When a drone carries its crawler, a lift presses the crawler up against two rubber pads so that it can't rock. This piece holds one pad.

It is fixed to a level tube 25 mm across, whose axis is the datum. At the arm's middle the tube is drilled upright through both walls for a 3 mm spring pin. The pad is bought: 20 mm across and 6 mm thick. Its centre lies 95 mm from the tube's axis, and the crawler touches it 12 mm below that axis. Along the tube, the pad sits 13 mm from the arm's middle, to the left on one arm and to the right on the other. Both arms should be the same piece.

Each pad takes 150 N upward, and 250 N if the lift stalls. The tube's end is open during assembly. Outdoors, -20 to 45 °C. 24 a year.

This is a short cantilever with its load at the tip, so I make it deep at the root and thin at the pad. PA12 printed from powder gives that taper and the tube sleeve together.

The arm is 20 mm wide. It falls from 18 mm deep at the tube to 12 mm at 43 mm out and 8 mm at the end. The 12 mm section works hardest: 150 N × 52 mm / 480 mm³ = 16 MPa. The pad's 13 mm offset adds about 3 MPa of shear. A stalled lift raises the bending to 250 N × 52 mm / 480 mm³ = 27 MPa. PA12's strength is about 48 at room temperature, but only some 35 to 40 at 45 °C. An arm 14 mm wide would reach 39 MPa in a stall, which leaves no margin on a hot day, and might stay bent. At 20 mm wide, bending and shear together come to about 28 MPa in a stall, so some 7 MPa is left, but even then a stall shouldn't become routine.

The head is a flat plate 46 × 32 × 6 mm, its underside 6 mm below the tube's axis. At 46 mm wide it takes the pad 13 mm to either side, so one piece serves left and right.

The sleeve is 30 mm long with a 25.3 mm bore for adhesive. A vertical pin hole sets the angle.

The model, in build123d:

```python
"""Pad arm."""

from functools import cache
from build123d import *

X = Vector(1, 0, 0)
Z = Vector(0, 0, 1)
ORIGIN = Vector(0, 0, 0)
BOND = 0.3
LEAD_IN = 0.5
TUBE_D = 25
SLEEVE_D = 31
PIN_D = 3
PAD_REACH = 95
DOCK_HEAD = 32


def at(origin=ORIGIN, z=Z, x=None):
    """A place: its origin, and the ways of its Z and X."""
    return Plane(origin, x_dir=x, z_dir=z).location


def boss(start, way, d, length, mode=Mode.ADD):
    with Locations(at(start, way)):
        Cylinder(d / 2, length, align=(Align.CENTER, Align.CENTER, Align.MIN), mode=mode)


def bore(start, way, d, length):
    boss(start, way, d, length, Mode.SUBTRACT)


def countersink(start, way, d, mouth):
    """A 90 degree cone that leads from the mouth into a hole of diameter d."""
    with Locations(at(start, way)):
        Cone(mouth / 2, d / 2, (mouth - d) / 2, align=(Align.CENTER, Align.CENTER, Align.MIN), mode=Mode.SUBTRACT)


def fitted_bore(start, way, d, length, ends=2):
    """A bore for a fit, with a lead-in at its start, or at both ends."""
    bore(start, way, d, length)
    for mouth, inward in [(start, way), (Vector(start) + way * length, -way)][:ends]:
        countersink(mouth, inward, d, d + 2 * LEAD_IN)


def outline(points, radius=0, plane=Plane.XY):
    """A sketch through corners (u, v) or (u, v, radius)."""
    corners = [p[:2] for p in points]
    if sum(a[0] * b[1] - a[1] * b[0] for a, b in zip(corners, corners[1:] + corners[:1])) < 0:
        corners.reverse()
    with BuildSketch() as sketch:
        Polygon(*corners, align=None)
        for u, v, *own in points:
            if r := own[0] if own else radius:
                fillet(sketch.vertices().sort_by_distance((u, v, 0))[0], r)
    return plane * sketch.sketch


def sleeve_bore(way, length, pin=None, start=ORIGIN):
    """The bore of a fitting that slides along a cage tube, with its lead-ins and the hole for its pin."""
    fitted_bore(Vector(start) - way * length / 2, way, TUBE_D + BOND, length)
    if pin:
        bore(Vector(start) - pin * SLEEVE_D, pin, PIN_D + 0.1, 2 * SLEEVE_D)


def dock_arm(reach, crank):
    """Reaches along Y from a cross rail, and ends in a flat head that looks down."""
    with BuildPart() as part:
        boss((-15, 0, 0), X, SLEEVE_D, 30)
        side = [(0, -9), (reach * 0.45, crank - 6), (reach - 8, -4), (reach, -4), (reach, 4), (reach * 0.45, crank + 6), (0, 9)]
        extrude(outline(side, plane=Plane.YZ), 10, both=True)  # 20 wide, so that a stalled lift doesn't bend it for good on a hot day
        with Locations((0, reach, -3)):
            Box(DOCK_HEAD + 14, DOCK_HEAD, 6)
        sleeve_bore(X, 30, Z)
    return part.part


@cache
def make_pad_arm():
    return dock_arm(PAD_REACH, 2)


result = make_pad_arm()
```
